The front bearing of a motor locates its shaft, so its outer ring must be clamped in the end shield. This part does the clamping, from inside the motor.

- Bearing 6204: outer ring 47 mm across. It stands 0.15 mm proud of the shield's boss.
- Three M3 screws come through the shield from outside, on a 58 mm circle, 120° apart. Nobody can reach behind this part to hold a nut.
- Thrust of the bearing against this part: up to 98 N.
- The part is fitted last, over a finished rotor 40.5 mm across.
- Room: a 75 mm bore, and 4.1 mm behind the bearing's face before the winding's resin.
- Dry, up to about 100 °C.
- Yearly need: 30,000.

Passing over the 40.5 mm rotor fixes the bore: 41.5 mm leaves 0.5 mm all round and still covers 2.75 mm of the bearing's outer ring. A flat ring is all the job needs, so it is stamped from S355 in a compound die and then drilled and tapped.

The plate is 3.04 mm thick. That gives an M3 thread six turns and leaves about 1 mm before the resin. The outside is 67 mm, which keeps 3 mm of metal beyond each thread and stays well inside the 75 mm bore.

The plate bears on the proud bearing ring, not on the boss, so the screws' force goes into the bearing. The thrust adds only 98 / 3 = 33 N per screw.

The part in FreeCAD (millimetres):

```python
"""Bearing retainer."""

import FreeCAD as App
import Part
from FreeCAD import Vector
from math import cos, radians, sin

RETAINER_CIRCLE, RETAINER_ANGLES = 58, (90, 210, 330)
RETAINER_D, RETAINER_BORE, RETAINER_T = 67, 41.5, 3.04


def polar(radius, angle):
    return radius * cos(radians(angle)), radius * sin(radians(angle))


RETAINER_HOLES = [polar(RETAINER_CIRCLE / 2, a) for a in RETAINER_ANGLES]

retainer = Part.makeCylinder(RETAINER_D / 2, RETAINER_T)
bore = Part.makeCylinder(RETAINER_BORE / 2, RETAINER_T)
holes = [Part.makeCylinder(3 / 2, RETAINER_T, Vector(x, y, 0)) for x, y in RETAINER_HOLES]

result = retainer.cut([bore] + holes)
Part.show(result)
```
